Once in each turn of a dial's knob, a small gear must move a counting ring by 18°, and between those moments it must be locked. It turns on a 2.4 mm post, 12 mm from the dial's axis, and heights are from the seat at the post's foot: the ring has 40 internal teeth of module 0.75 and 30° pressure angle from 1.4 to 2.7 mm; the knob's hub has two teeth from a 24-tooth gear of the same form, from 1.8 to 4.7 mm, and a round shoulder of 9.5 mm radius from 3.3 to 4.7 mm, slotted between those two teeth; the hub's skirt closes the space at 4.7 mm. Mating teeth already include 0.15 mm of backlash, the load is only the ring's friction, 5,000 sweeps of twelve turns must pass without lubrication, and 3,000 gears are wanted a year.

To move a 40-tooth ring by 18° takes two teeth, and with eight teeth on the gear that is a quarter turn. The same gear must also lock, so its teeth have two lengths.

All eight reach 2.7 mm up, where they mesh with the ring and the hub's two teeth. Every second one continues to 4.4 mm, level with the hub's shoulder. At rest a short tooth points at the hub and lies under the shoulder, while the long teeth on either side face its rim and can't turn past. A long tooth in the middle would need to reach 8.3 mm from the dial's axis, inside the 9.5 mm shoulder. It can pass only through the slot, during the step.

The gear is 7.4 mm across the tips. At 30° pressure angle, eight teeth escape undercut, so their roots stay thick; they are rounded by 0.2 mm.

PA6 runs dry on the post, with 0.2 mm of play, through 60,000 steps. Both tooth lengths start from the same face, so the moulding has no undercut. The top clears the skirt by 0.3 mm.

The part in OpenSCAD (millimetres):

```openscad
// Pinion.

$fn = 96;

LOOSE = 0.2;  // cut, cast and moulded fits
ROOM = 0.3;  // between pieces that pass each other
PLAY = 0.05;  // sinks the feet of the teeth into the core
DECK_Z = 6.2;
PINION_POST_D = 2.4;
SKIRT_Z = 10.9;
MODULE = 0.75;
PRESSURE_ANGLE = 30;
ADDENDUM = 0.7;
DEDENDUM = 0.85;
PINION_TEETH = 8;
ROOT_R = 0.2;
RING_TOP = 8.9;

pitch_r = MODULE * PINION_TEETH / 2;
height = SKIRT_Z - ROOM - DECK_Z;
length = RING_TOP - DECK_Z;
eps = 0.01;

// Centre of the circle through three points.
function centre(a, b, c) =
    let (d = 2 * (a.x * (b.y - c.y) + b.x * (c.y - a.y) + c.x * (a.y - b.y)))
    [
        (a * a * (b.y - c.y) + b * b * (c.y - a.y) + c * c * (a.y - b.y)) / d,
        (a * a * (c.x - b.x) + b * b * (a.x - c.x) + c * c * (b.x - a.x)) / d
    ];

// Points of the arc from a through b to c.
function arc(a, b, c, steps = 24) =
    let (
        m = centre(a, b, c),
        r = norm(a - m),
        from = atan2(a.y - m.y, a.x - m.x),
        to = atan2(c.y - m.y, c.x - m.x)
    )
    [for (i = [0:steps])
        let (t = from + (to - from) * i / steps)
        m + r * [cos(t), sin(t)]];

// A point of the involute flank at radius r.
function flank_point(r) =
    let (
        roll = acos(min(1, pitch_r * cos(PRESSURE_ANGLE) / r)),
        half = (PI * MODULE / 2 / (2 * pitch_r) + tan(PRESSURE_ANGLE) - tan(roll)) * 180 / PI
            - PRESSURE_ANGLE + roll
    )
    r * [cos(half), sin(half)];

// An involute tooth along +x between two radii.
module tooth(inner, outer) {
    flank = arc(flank_point(inner), flank_point(pitch_r), flank_point(outer));
    last = len(flank) - 1;
    polygon(concat(
        flank,
        [[outer, 0]],
        [for (i = [last:-1:0]) [flank[i].x, -flank[i].y]]
    ));
}

// The toothed profile, with rounded roots.
module teeth(count) {
    offset(r = -ROOT_R) offset(delta = ROOT_R)
        union() {
            circle(pitch_r - DEDENDUM);
            for (i = [0:count - 1])
                rotate(360 / PINION_TEETH + i * 360 / count)
                    tooth(pitch_r - DEDENDUM - PLAY, pitch_r + ADDENDUM);
        }
}

difference() {
    union() {
        linear_extrude(length)
            teeth(PINION_TEETH);
        // every second tooth is long
        translate([0, 0, length])
            linear_extrude(height - length)
                teeth(PINION_TEETH / 2);
    }
    translate([0, 0, -eps])
        cylinder(h = height + 2 * eps, d = PINION_POST_D + LOOSE);
}
```
